In a robot's shoulder a servo motor drives a strain wave gear directly. This part joins the two and is clamped with the gear into the arm's column.

Datum: centre of the gear's mounting face, z toward the gear.
- Column: Ø110 bore with a shoulder at z −12, open inside Ø92; twelve M4 threads on Ø102.
- Gear: Ø110 flange with matching holes, and a Ø80 spigot that reaches 3 mm back.
- Motor: 60 mm square, its face at z −12; Ø50 pilot 2.5 mm high; four clearance holes for M4 on Ø70; a seal on its shaft.
- The seats for motor and gear must be in line within 0.025 mm.
- The gear's grease must not reach the motor or the column.
- Torque through the clamped joint: 167 Nm at peak. The motor's own peak is 3.8 Nm.
- The joint swings with the robot's waist, so low mass helps.
- 2,500 a year.

Alignment comes first, so this is a turned part: the rim, the Ø50 motor bore and the Ø80 gear recess are cut in one chucking. It is 6061-T6, at about 0.2 kg; steel would weigh three times as much.

The disc is 12 mm thick, as the column and gear require. The gear recess is 3.5 mm deep, so the 3 mm spigot never bottoms. The outside is Ø109.7, loose in the column's bore, so the gear's rim does the centring there.

Twelve 4.5 mm holes let the gear's screws clamp the whole stack. At peak each answers for 167 / (12 × 0.051) = 270 N, held by friction.

Each face has a groove 1.15 mm deep for a 1.5 mm O-ring, squeezed by 23%. The four M4 motor threads break through into the gear's side, so thread lock has to seal them.

The part in build123d (millimetres):

```python
"""Motor flange. z = 0 is the motor's face, so the gear's mounting face lies at z = 12."""

import math
from collections import namedtuple
from build123d import *

Flat = namedtuple("Flat", "way level size at rise inner", defaults=((0, 0), 4, 0))  # size: a diameter, or width, height and corner radius
Seat = namedtuple("Seat", "way level d depth at inner lead", defaults=((0, 0), None, 0.5))  # inner: the opening in its floor; not used here
Stub = namedtuple("Stub", "way level d length clear lead", defaults=(0.5,))  # clear: the diameter that is cut free round it
Holes = namedtuple("Holes", "way level points d depth kind through sink", defaults=("drill", True, None))  # sink: a counterbore's diameter and depth
Mark = namedtuple("Mark", "way level start end")  # a V groove that runs out over an edge; two of them meet when an axis stands at its zero
Gear = namedtuple("Gear", "od flange neck neck_top out length hub spigot cup m holes out_m out_holes")
Motor = namedtuple("Motor", "side corner flange pilot shaft shaft_length stator brake brake_d encoder encoder_d rotor_d holes end_m")


def polar(r, angle, at=(0, 0)):
    return at[0] + r * math.cos(math.radians(angle)), at[1] + r * math.sin(math.radians(angle))


def circle_of(d, count, start=0, at=(0, 0)):
    return tuple(polar(d / 2, start + 360 * k / count, at) for k in range(count))


def sign(way):
    return -1 if way[0] == "-" else 1


def spot(way, level, at=(0, 0)):
    u, v = at
    return Vector({"X": (level, u, v), "Y": (u, level, v), "Z": (u, v, level)}[way[-1]])


def toward(way):
    return spot(way, sign(way))


def across(way, level):
    """The sketch plane square to an axis."""
    return {"X": Plane.YZ.offset(level), "Y": Plane.XZ.offset(-level), "Z": Plane.XY.offset(level)}[way[-1]]


def facing(way, level, at=(0, 0)):
    """A place on a face, with its z pointing out of that face."""
    return Plane(spot(way, level, at), across(way, 0).x_dir, toward(way)).location


PITCH = {2.5: 0.45, 3: 0.5, 4: 0.7, 5: 0.8, 6: 1.0, 10: 1.0}
CLEAR = {2.5: 2.9, 3: 3.4, 4: 4.5, 5: 5.5, 6: 6.6}
MARK_DEPTH = 0.8
GEAR_25 = Gear(110, 10, 93, 29, 85, 37, 13, 80, 63, 4, circle_of(102, 12, 15), 4, circle_of(72, 12, 15))
SPIGOT = 3
MOTOR_200 = Motor(60, 6, 8, 50, 11, 24, 42, 27, 54, 20, 30, 30, circle_of(70, 4, 45), 4)
MOTOR_400 = MOTOR_200._replace(shaft=14, shaft_length=20, stator=59, end_m=5)
MOTOR_FLANGE, MOTOR_FLANGE_D = 12, GEAR_25.od - 0.3
O_RING = 85
MOTOR_O_RING = 53
O_RING_DEPTH = 1.15
O_RING_GROOVE = 2.2


def outline(size, *points):
    """Circles of a diameter, or rounded rectangles of width, height and corner radius."""
    with BuildSketch() as sketch:
        with Locations(*(points or [(0, 0)])):
            if not isinstance(size, tuple):
                Circle(size / 2)
            elif len(size) == 3:
                RectangleRounded(*size)
            else:
                Rectangle(*size)
    return sketch.sketch


def groove(start, end, width):
    with BuildSketch() as sketch:
        SlotCenterPoint((Vector(start) + Vector(end)) / 2, end, width)
    return sketch.sketch


def pad(axis, sketch, start, end, draft=0, mode=Mode.ADD):
    """Extrudes a sketch along an axis from one level to another; with draft it narrows on the way."""
    plane = across(axis, start)
    prism = extrude([f if f.normal_at().Z > 0 else f.mirror(Plane.XY) for f in sketch.faces()], abs(end - start), (0, 0, 1), taper=draft, mode=Mode.PRIVATE)
    add(plane * (prism if plane.z_dir.dot(spot(axis, end - start)) > 0 else prism.mirror(Plane.XY)), mode=mode)


def pocket(axis, sketch, start, end, draft=0):
    pad(axis, sketch, start, end, draft, Mode.SUBTRACT)


def turned(profile):
    """A solid of revolution about z from (radius, z) corners."""
    with BuildPart() as part:
        with BuildSketch(Plane.XZ):
            Polygon(*dict.fromkeys(profile), align=None)
        revolve(axis=Axis.Z)
    return part.part


def drill_size(holes):
    return {"tap": holes.d - PITCH.get(holes.d, 0), "ream": round(holes.d - 0.2, 1)}.get(holes.kind, holes.d)


def full_depth(holes):
    """How deep a hole has its full size: a through hole runs out past the wall."""
    return holes.depth + holes.through * (2 * PITCH[holes.d] if holes.kind == "tap" else 0.5)


def drill_depth(holes):
    return full_depth(holes) + {"tap": 1.5 * PITCH.get(holes.d, 0) + 0.1, "ream": 0.7}.get(holes.kind, 0)


def hole_shape(holes):
    r, core, full, deep = holes.d / 2, drill_size(holes) / 2, full_depth(holes), drill_depth(holes)
    mouth = [(r + 0.3, 0), (r, -0.3)] if holes.kind == "ream" else [(r, 0)]
    if holes.sink:
        mouth = [(holes.sink[0] / 2, 0), (holes.sink[0] / 2, -holes.sink[1]), (r, -holes.sink[1])]
    return turned([(0, 0), *mouth, (r, -full), (core, -full), (core, -deep), (0, -deep - core * math.tan(math.radians(20)))])


def machine(*features, on=Location()):
    """Cuts faces, seats, stubs, marks and holes into the part that is being built."""
    for f in features:
        s = sign(f.way)
        if isinstance(f, Flat):
            area = outline(f.size, f.at)
            pocket(f.way, area - outline(f.inner, f.at) if f.inner else area, f.level, f.level + s * f.rise)
        elif isinstance(f, Seat):
            r = f.d / 2
            add(facing(f.way, f.level, f.at) * turned([(0, 0), (r + f.lead, 0), (r, -f.lead), (r, -f.depth), (0, -f.depth)]), mode=Mode.SUBTRACT)
        elif isinstance(f, Stub):
            r = f.d / 2
            add(facing(f.way, f.level) * turned([(r - f.lead, 0), (f.clear / 2, 0), (f.clear / 2, -f.length), (r, -f.length), (r, -f.lead)]), mode=Mode.SUBTRACT)
        elif isinstance(f, Mark):
            pocket(f.way, groove(f.start, f.end, 2 * MARK_DEPTH + 1), f.level + s * 0.5, f.level - s * (MARK_DEPTH - 0.05), 45)
        else:
            shape = hole_shape(f)
            add([on * facing(f.way, f.level, p) * shape for p in f.points], mode=Mode.SUBTRACT)


def tube(bore, od, start, end):
    return turned([(bore / 2, start), (od / 2, start), (od / 2, end), (bore / 2, end)])


MOTOR_FLANGE_TAPS = Holes("-Z", 0, MOTOR_400.holes, 4, MOTOR_FLANGE - SPIGOT - 0.5, "tap")
MOTOR_FLANGE_BORE = Seat("-Z", 0, MOTOR_400.pilot, MOTOR_FLANGE_TAPS.depth)
MOTOR_FLANGE_RECESS = Seat("+Z", MOTOR_FLANGE, GEAR_25.spigot, MOTOR_FLANGE - MOTOR_FLANGE_TAPS.depth)
MOTOR_FLANGE_HOLES = Holes("-Z", 0, GEAR_25.holes, CLEAR[4], MOTOR_FLANGE)

with BuildPart() as part:
    pad("Z", outline(MOTOR_FLANGE_D), 0, MOTOR_FLANGE)
    chamfer(part.edges().sort_by(Axis.Z)[0], 0.5)
    machine(MOTOR_FLANGE_BORE, MOTOR_FLANGE_RECESS)
    add(tube(O_RING, O_RING + 2 * O_RING_GROOVE, MOTOR_FLANGE - O_RING_DEPTH, MOTOR_FLANGE), mode=Mode.SUBTRACT)
    add(tube(MOTOR_O_RING, MOTOR_O_RING + 2 * O_RING_GROOVE, 0, O_RING_DEPTH), mode=Mode.SUBTRACT)
    machine(MOTOR_FLANGE_TAPS, MOTOR_FLANGE_HOLES)  # thread lock seals the motor's four screws

result = part.part
```
